The middle of a gripper's top face is open above its moving wedge. A lid has to keep chips and dropped parts out. Heights are from the mounting face, radii from the axis, mm.

- It lies at 108 in a Ø76 recess. M3 threads are at R25.5, at 30, 150 and 270°.
- Below it the wedge rises to 107.6, and the jaws' inner ends slide at 107.7.
- Three jaws, 27 wide, at 90, 210 and 330°, step up to 111 at R35.6 when closed, and move outward from there.
- Workpieces may rest across the finger faces at 111, so nothing may stand above that.
- Coolant and chips reach it; it carries no working load.

A lid with no load wants to be flat, cheap and rustproof: 304 sheet, cut by laser, then countersunk.

The disc is Ø75, which leaves 0.5 all round in the recess. A full circle would reach R37.5 and foul the closed jaws at R35.6. Three flats at R35 therefore face them, with 0.6 to spare.

At 2.5 thick the top lies at 110.5, half a millimetre below the finger faces. The thickness also takes a 90° countersink of 6.8, which goes 1.7 deep and leaves 0.8 of straight hole under it. The M3 heads then lie flush, and no head sticks up into a workpiece. The holes are 3.4, so the plate can settle on its three screws without binding. The underside stays flat, because the wedge comes within 0.4 of it.

CAD program (FreeCAD, mm):

```python
"""Centre plate. Its underside is at z = 0, which is 108 above the mounting face."""

import math

import FreeCAD as App
import Part
from FreeCAD import Vector

JAW_ANGLES = (90, 210, 330)
SIDE_ANGLES = (30, 150, 270)
PLATE_D = 75
PLATE_T = 2.5
PLATE_FLAT_R = 35
PLATE_SCREW_R = 25.5
M3_CLEAR, M3_SINK = 3.4, 6.8


def ring(r, angles, z=0):
    """Points on a circle."""
    return [
        Vector(r * math.cos(math.radians(a)), r * math.sin(math.radians(a)), z)
        for a in angles
    ]


# Half the angle that each flat takes from the circle
flat_half = math.degrees(math.acos(PLATE_FLAT_R / (PLATE_D / 2)))

edges = []
for a in JAW_ANGLES:
    start, end, arc_mid, arc_end = ring(
        PLATE_D / 2, (a - flat_half, a + flat_half, a + 60, a + 120 - flat_half)
    )
    edges.append(Part.LineSegment(start, end).toShape())
    edges.append(Part.Arc(end, arc_mid, arc_end).toShape())
plate = Part.Face(Part.Wire(edges)).extrude(Vector(0, 0, PLATE_T))

# 90 degree countersinks, as deep as they are wider than the hole in radius
sink_depth = (M3_SINK - M3_CLEAR) / 2
for p in ring(PLATE_SCREW_R, SIDE_ANGLES):
    hole = Part.makeCylinder(M3_CLEAR / 2, PLATE_T + 2, p - Vector(0, 0, 1))
    sink = Part.makeCone(
        M3_CLEAR / 2, M3_SINK / 2, sink_depth, p + Vector(0, 0, PLATE_T - sink_depth)
    )
    plate = plate.cut(hole).cut(sink)

result = plate.removeSplitter()
Part.show(result)
```
